A cable plug locks to its adapter with two of these, turned by hand, and a cable has two plugs. At 100,000 cables that is 400,000 a year.

Measure along the screw's axis from the housing's rear face, forward positive. The housing guides it in 3.6 mm bores whose tight ends are at 7.8 and 24.8. The adapter's face is at 42.5, with an M3 × 0.5 hole 8 mm deep. A fork in the housing, 2.6 mm between its sides, spans 18.9 to 21.1 where it meets the screw. It has to keep the screw captive, yet let the tip draw back behind the adapter's face.

Behind the housing, a cable boot 17.5 mm long stands beside the screw. Nothing may come more than 4 mm from the screw's nominal axis on the outer side, even when the screw leans in its bores. Torque is up to 0.5 N m, sometimes from a screwdriver. Dry indoor use.

The tip stands at 49 mm, so 6.5 mm of M3 thread enters the adapter. The 3.3 mm shank has a 2.3 mm waist from 18 to 28.6 mm. The fork sits in it and stops the screw after 7.5 mm of travel, with the tip 1 mm clear of the adapter.

The waist is the weakest section. At 0.5 N m it sees about 200 MPa of tension and at most 209 of torsion, some 410 combined, which cold-worked boron steel carries.

Play in the bores lets the grip's end lean about 0.8 mm. With 4 mm of room that rules out a 7 mm grip, so I take 5.8. It is 21.5 mm long, to reach past the boot. A straight knurl of 24 flutes can be rolled, and a slot 1 mm wide and 1.5 deep takes a screwdriver.

At 400,000 a year, cold forming from wire wastes far less steel than turning. Only the waist is turned. Zinc plating is enough indoors.

The model, in CadQuery:

```python
"""Thumbscrew. Along z, from the grip's shoulder toward the tip."""

import math
import cadquery as cq

core_draft = 2
fork_x = 20
fork_t = 2.6
thumb_z = 6
thread_d = 3
thread_pitch = 0.5
thumb_l = 49
grip_d, grip_l, grip_chamfer, flutes, flute_h = 5.8, 21.5, 0.6, 24, 0.18
slot_w = 1
slot_h = 1.5
shank_d = 3.3
waist_d, waist_x, thread_x, float_l = 2.3, 18, 34, 7.5  # the tip draws back behind the adapter's face
collar_x = fork_x + fork_t / 2 - (thumb_z - shank_d / 2) * math.tan(math.radians(core_draft)) + float_l


def knurl_cutter():
    """The grip's straight knurl: round crests and round roots."""
    wave = []
    for k, depth in enumerate([1, 0, 1, 2] * flutes + [1]):
        r, angle = (grip_d - flute_h * depth) / 2, math.radians(90 * k / flutes)
        wave.append((r * math.cos(angle), r * math.sin(angle)))
    section = cq.Workplane("XY").circle(grip_d).moveTo(*wave[0])
    for k in range(0, 4 * flutes, 2):
        section = section.threePointArc(wave[k + 1], wave[k + 2])
    return section.close().extrude(-grip_l)


grip, shank, waist, thread = grip_d / 2, shank_d / 2, waist_d / 2, thread_d / 2
screw = (
    cq.Workplane("XZ")
    .polyline([
        (0, -grip_l), (grip - grip_chamfer, -grip_l), (grip + flute_h, grip_chamfer + flute_h - grip_l), (grip + flute_h, 0), (shank, 0),
        (shank, waist_x), (waist, waist_x), (waist, collar_x), (shank, collar_x), (shank, thread_x - thread_pitch), (thread, thread_x),
        (thread, thumb_l - thread_pitch), (thread - 0.4, thumb_l), (0, thumb_l),
    ])
    .close()
    .revolve(360, (0, 0), (0, 1))
    .cut(knurl_cutter())
    .cut(cq.Workplane("XY", origin=(0, 0, -grip_l)).box(grip_d, slot_w, 2 * slot_h))
)

result = screw
```
